- Rigid, level arm behind a small robot; a trailer's hitch swivels on its far end. Datum: the robot's rear face, at the arm's mid height.
- Robot end: two cheeks, 10.2 apart, with a 5 mm peg across them 10 mm behind the datum. Between them the face has a recess 10.2 wide, 5.2 high and 5 deep.
- The arm must not droop or swing. It comes off when the peg is pulled.
- Far end: an upright pin 52.5 mm behind the datum, a 3 x 16 slotted spring pin. On it turns a knuckle, 10 high and rounded to 5 mm radius.
- The next bar, 10 high, swings 51 degrees each way with the knuckle. Its forked end, 16 wide, straddles the knuckle and, in line, starts 0.5 mm ahead of the upright pin.
- Worst load: 2.2 N, up to 47 mm behind the pin, when someone lifts the robot with the loaded trailer hanging on.
- Quantity: 20 a year.

One peg alone would let the arm tip, so its end carries a tenon, 10 x 5 mm, that fills the recess. Peg and tenon together hold it level, and the square 10 mm shank fits between the cheeks.

At the peg's hole 2.2 N x 89.5 mm = 197 N mm meets two strips, each 2.4 mm high and 10 wide: about 1.4 MPa. The tenon's root and the round middle see slightly more, which is little for PLA.

At the far end a fork 16 mm over its cheeks leaves 10.4 mm for the knuckle, and the next bar swings between the same cheeks. The spring pin is tight in a drilled 3 mm hole and flush at both ends, with 3.5 mm of plastic beside it against its spreading.

The bar is printed lying, so that the pull runs along the layers. The round middle has two flats to print on.

CAD program (build123d, mm):

```python
"""Tow bar, with a fork at one end, a square shank and a tenon at the other: tenon and peg hold it level on the robot.

The origin is on the fork's pin. +y runs toward the robot, whose rear face is at y = 52.5; x is upright in use.
"""

import math
from build123d import *

SIDES = (1, -1)
LOCATE = 0.1
RUN = 0.2
LEAD_IN = 0.4
CATCH = 0.6  # chamfer round the tenon's tip
PLATE_T = 5
BAR_D, BAR_L = 10, 42.5
CHEEK_OUT = 10
FORK_W = 16
FORK_GAP = 10.4
FORK_DEEP = 7
FORK_BACK = 8
FORK_BLEND = 8
FORK_MOUTH = 0.8
PEG_HOLE = 5.2
TENON_H = 5
SPRING_PIN_D = 3  # nominal diameter: that of the drilled hole


def drilled(d, length, mouth=LEAD_IN):
    """A hole along x through that length, with a lead-in at both ends."""
    r, end = d / 2, length / 2
    with BuildPart() as hole:
        with BuildSketch():
            side = [(end - mouth, r), (end, r + mouth), (end, 0)]
            Polygon(*side, *[(-x, y) for x, y in reversed(side)], align=None)
        revolve(axis=Axis.X)
    return hole.part


def forked_bar(corner):
    """A round bar along +y from the fork's pin, which lies on x."""
    hole = drilled(SPRING_PIN_D, FORK_W)
    with BuildPart() as bar:
        with BuildSketch():
            flare = math.hypot(FORK_W, BAR_D) / 2 + RUN
            Polygon((0, -BAR_D), (flare, -BAR_D), (flare, FORK_BACK - 1), (BAR_D / 2 + RUN, FORK_BACK + FORK_BLEND), (BAR_D / 2 + RUN, BAR_L), (0, BAR_L), align=None)
        revolve(axis=Axis.Y)
        with BuildSketch(Plane.YZ):  # also leaves the bar two flats to print on
            with Locations((-BAR_D / 2, 0)):
                RectangleRounded(BAR_L + 2 * BAR_D, BAR_D, corner, align=(Align.MIN, Align.CENTER))
        extrude(amount=FORK_W / 2, both=True, mode=Mode.INTERSECT)
        with BuildSketch():
            RectangleRounded(FORK_GAP, 2 * FORK_DEEP, 1)
            with Locations(*[(s * FORK_GAP / 2, -BAR_D / 2) for s in SIDES]):
                RegularPolygon(FORK_MOUTH, 4)
        extrude(amount=BAR_D, both=True, mode=Mode.SUBTRACT)
        add(hole, mode=Mode.SUBTRACT)
    return bar.part


bar, hole = forked_bar(BAR_D / 2 - LOCATE), drilled(PEG_HOLE, BAR_D)
start, shoulder, tip = BAR_L - BAR_D / 2, BAR_L + CHEEK_OUT - RUN, BAR_L + CHEEK_OUT + PLATE_T - RUN
with BuildPart() as tow:
    add(bar)
    with BuildSketch():
        side = [(BAR_D / 2, start), (BAR_D / 2, shoulder), (TENON_H / 2, shoulder), (TENON_H / 2, tip)]
        Polygon(*side, *[(-x, y) for x, y in reversed(side)], align=None)
    extrude(amount=BAR_D / 2, both=True)
    chamfer(tow.faces().sort_by(Axis.Y)[-1].edges(), CATCH)
    with Locations(Location((0, BAR_L, 0), (0, 90, 0))):
        add(hole, mode=Mode.SUBTRACT)

result = tow.part
```
